- Turntable of a plate store: carries nine removable racks, 40° apart, each up to 34 N. Their outer corners reach radius 255.4 mm.
- Datum: its axis and the first rack's ray.
- Hub: 50 mm spigot from above, 92 mm flange on top, four M5 screws at radius 39, 45° off the ray.
- On each ray a locating key takes M3 screws at radii 159 and 215. A 4 mm pin stands 235 out and 22 aside, anticlockwise seen from above.
- Driven at its rim by the friction of a tensioned toothed belt, 9 wide and 2 thick.
- Two sensors below, at radius 248, stand 17.86° and 62.14° round from a rack at rest. One must change when the platter is 0.25 mm off, either way.
- A third sensor, at radius 190, needs one mark, opposite the first rack.
- 100 a year; ethanol wipes.

The rim decides the thickness. A 9 mm belt needs a groove of 9.5 mm, and lands of 1.25 mm above and below keep it from walking off: 12 mm in all. The groove is 2 mm deep, so the belt lies flush in a 522 mm disc that just covers the racks' corners.

Nine windows midway between the racks tell the sensors where it stands. At rest each sensor sits 2.14° from a window's centre, which is 9.25 mm at radius 248. A window 19 mm wide puts its edge 0.25 mm beyond that, and the two sensors look at opposite edges. A 12 mm hole at radius 190 is the home mark.

The material is 6061-T6 plate, about 7 kg; steel would weigh three times as much and burden the drive. Bore, rim and windows are routed in one set-up so that they share a centre. The plate is then anodised.

CAD program (CadQuery, mm):

```python
"""Platter."""

import cadquery as cq
from math import cos, radians, sin

PITCH = {2: 0.4, 2.5: 0.45, 3: 0.5, 4: 0.7, 5: 0.8, 6: 1, 8: 1.25, 10: 1.5, 12: 1.75, 16: 2}
PIN_PRESS = 0.02


def polar(r, angle, about=(0, 0)):
    return about[0] + r * cos(radians(angle)), about[1] + r * sin(radians(angle))


PLACES = 9
STEP = 360 / PLACES
PLATTER_R = 261
PLATTER_T = 12
BELT_R = 259
BELT_W = 9
INDEX_R, INDEX_WINDOW, GROOVE_W = 248, (10, 19), BELT_W + 0.5
HOME_R, HOME_ANGLE, HOME_D = 190, 4.5 * STEP, 12
HUB_SCREWS = [polar(39, 45 + 90 * k) for k in range(4)]
HUB_H = 117
HUB = [(50, PLATTER_T), (92, 9), (60, HUB_H - PLATTER_T - 9)]  # turned pieces: diameter and length of each step
KEY_X = -13
KEY_PITCH = 56
KEY_PIN = (4, 18)
KEY_PIN_AT = (35, 22)
STACKER_R = 200


def tapped(body, points, d, depth):
    body = body.pushPoints(points).hole(d, depth)
    return body.pushPoints(points).hole(round(d - PITCH[d], 2), depth + 2 * PITCH[d])


land = (PLATTER_T - GROOVE_W) / 2
platter = (
    cq.Workplane("XY")
    .circle(PLATTER_R)
    .extrude(land)
    .faces(">Z")
    .workplane()
    .circle(BELT_R)
    .extrude(GROOVE_W)
    .faces(">Z")
    .workplane()
    .circle(PLATTER_R)
    .extrude(land)
)

window = (
    cq.Workplane("XY")
    .box(*INDEX_WINDOW, PLATTER_T, centered=(True, True, False))
    .edges("|Z")
    .fillet(3.5)
    .val()
)
windows = (
    cq.Workplane("XY")
    .polarArray(INDEX_R, STEP / 2, 360, PLACES)
    .eachpoint(lambda loc: window.moved(loc))
)
platter = platter.cut(windows)

platter = platter.faces(">Z").workplane(origin=(0, 0, PLATTER_T)).hole(HUB[0][0] + 0.05)
platter = tapped(platter, HUB_SCREWS, 5, 8.5)
platter = platter.pushPoints([polar(HOME_R, HOME_ANGLE)]).hole(HOME_D)
platter = tapped(
    platter,
    [polar(STACKER_R + KEY_X + side * KEY_PITCH / 2, STEP * k) for k in range(PLACES) for side in (-1, 1)],
    3,
    8.5,
)
platter = platter.pushPoints(
    [polar(KEY_PIN_AT[1], STEP * k + 90, polar(STACKER_R + KEY_PIN_AT[0], STEP * k)) for k in range(PLACES)]
).hole(KEY_PIN[0] - PIN_PRESS)

result = platter
```
